Four suction cups lift flat blanks for a machine-tending robot. The frame spreads them below the vacuum generator; its weight counts against the payload.

From the generator's axis, with its underside as zero height:
- Cup holders at (±82.5, ±39) mm: M16 threads pass down through the frame. A 38 mm flange bears on top and a 34 mm nut below.
- Generator: underside 46 mm wide in x, M4 threads 10 mm deep at (±12, ±25), and a 23.94 mm pilot standing 3 mm down.
- A camera lens hood, about 25 mm across at this height, hangs past the frame at (0, 85).
- Screw heads must not touch the blank or stand below the frame.
- Blanks weigh up to 7 kg. When one is swung, two cups may carry 70 N each.
- Indoors, with coolant mist.

The yearly need is 120.

I want a light spider: a small middle, four arms and four round eyes. Milling it from plate would turn most of the metal to chips, so it is printed in PA12 and painted.

The middle is 46 × 68 mm, as wide as the generator. Arms 20 mm wide run out to 46 mm eyes, which back the holders' 38 mm flanges fully. Between the arms the frame reaches only 34 mm from the axis, so the lens hood hangs free.

It is 14 mm thick. An arm sees 70 N × 63 mm = 4.4 N m where it leaves the middle, about 8 MPa allowing for the 3 mm chamfer along the lower edge; PA12 bears several times that. The M4 heads sink 4.2 mm into the underside, with 9.8 mm of nylon left beneath them.

A recess 24.3 mm wide and 4 mm deep takes the pilot without bottoming. The holders' holes are 16.6 mm, as their nuts do the clamping.

The model, in FreeCAD:

```python
"""Cup frame. Its top is z = 0."""

import math

import FreeCAD as App
import Part
from FreeCAD import Vector

CLEAR = {3: 3.4, 4: 4.5, 5: 5.5, 6: 6.6, 8: 9, 12: 13.5}
COUNTERBORE = {3: 5.9, 4: 7.4, 5: 9, 6: 10.6, 8: 14}
STEM_SPIGOT = (24, 24)
PUMP_PILOT = 3
PUMP_FLATS = 46
PUMP_LENGTH = 110
PUMP_SCREWS = (24, 50)
SPIDER_T = 14
SPIDER_EYE = 46
CUP_GRID = (165, 78)
HOLDER_THREAD = 16
UP = Vector(0, 0, 1)
DOWN = Vector(0, 0, -1)


def hole(diameter, depth, place=Vector(0, 0, 0), direction=DOWN):
    return Part.makeCylinder(diameter / 2, depth, place, direction)


def counterbored(size, depth, place, direction):
    return [
        hole(CLEAR[size], depth, place, direction),
        hole(COUNTERBORE[size], size + 0.2, place, direction),
    ]


def arm(x, y):
    """An arm, 20 wide, with the round eye of its cup at (x, y)."""
    start = Vector(x * 0.2, y * 0.4, -SPIDER_T)
    eye = Vector(x, y, -SPIDER_T)
    along = (eye - start).normalize()
    side = Vector(-along.y, along.x, 0) * 10
    radius = SPIDER_EYE / 2
    neck = eye - along * math.sqrt(radius**2 - 10**2)
    wire = Part.Wire([
        Part.makeLine(start + side, start - side),
        Part.makeLine(start - side, neck - side),
        Part.Arc(neck - side, eye + along * radius, neck + side).toShape(),
        Part.makeLine(neck + side, start + side),
    ])
    return Part.Face(wire).extrude(Vector(0, 0, SPIDER_T))


PUMP_FEET = [Vector(x * PUMP_SCREWS[0] / 2, y * PUMP_SCREWS[1] / 2, -PUMP_LENGTH) for x in (1, -1) for y in (1, -1)]
CUPS = [(x * CUP_GRID[0] / 2, y * CUP_GRID[1] / 2) for x in (1, -1) for y in (1, -1)]

frame = Part.makeBox(PUMP_FLATS, 68, SPIDER_T, Vector(-PUMP_FLATS / 2, -34, -SPIDER_T))
frame = frame.makeFillet(8, [e for e in frame.Edges if e.BoundBox.ZLength > SPIDER_T / 2])
frame = frame.multiFuse([arm(x, y) for x, y in CUPS]).removeSplitter()
frame = frame.makeChamfer(3, [e for e in frame.Edges if e.BoundBox.ZMax < -SPIDER_T + 0.1])

holes = [hole(HOLDER_THREAD + 0.6, SPIDER_T, Vector(x, y, 0)) for x, y in CUPS]
holes.append(hole(STEM_SPIGOT[0] + 0.3, PUMP_PILOT + 1))
for place in PUMP_FEET:
    holes += counterbored(4, SPIDER_T, place + Vector(0, 0, PUMP_LENGTH - SPIDER_T), UP)
for tool in holes:
    frame = frame.cut(tool)

result = frame
Part.show(result)
```
